A solenoid's plunger stops on rubber at each end of its stroke. One part must serve both places, so 1,200 a year are needed.

Take the floor it is bonded to as datum. In both places the rubber's top must lie 5 mm above it. In front, the floor is a ring-shaped well, 22 mm inside and 48 mm outside, and the armature's face lands directly; that face runs from 25 to 45 mm. At the rear, the floor is a recess 39 mm wide and 3.5 mm deep, a thin brass disc lies on top, and a 12 mm rod passes through. The rubber needs room to bulge.

The plunger and its load are 5 kg together. In front there may also be a steady 300 N. The metal around it reaches 112 °C.

Steady heat of 112 °C and repeated landings lead to FKM. A hardness of 90 Shore A keeps the stop plane in place under load. A flat ring does the job, die cut from 5 mm sheet, which is the height given.

The 23 mm bore is set by the front, where it must pass the 22 mm boss. The 36 mm outside is set by the rear, where it leaves 1.5 mm all round in the 39 mm recess for the rubber to bulge.

In front, the armature touches it from 25 to 36 mm, an area of 527 mm². The steady 300 N therefore presses with only 0.6 MPa.

CAD program (CadQuery, mm):

```python
"""Buffer."""

import cadquery as cq

BUFFER_D = 36
BUFFER_BORE = 23
BUFFER_T = 5
outside = BUFFER_D
bore = BUFFER_BORE
thickness = BUFFER_T

result = (
    cq.Workplane("XY")
    .circle(outside / 2)
    .circle(bore / 2)
    .extrude(thickness)
)
```
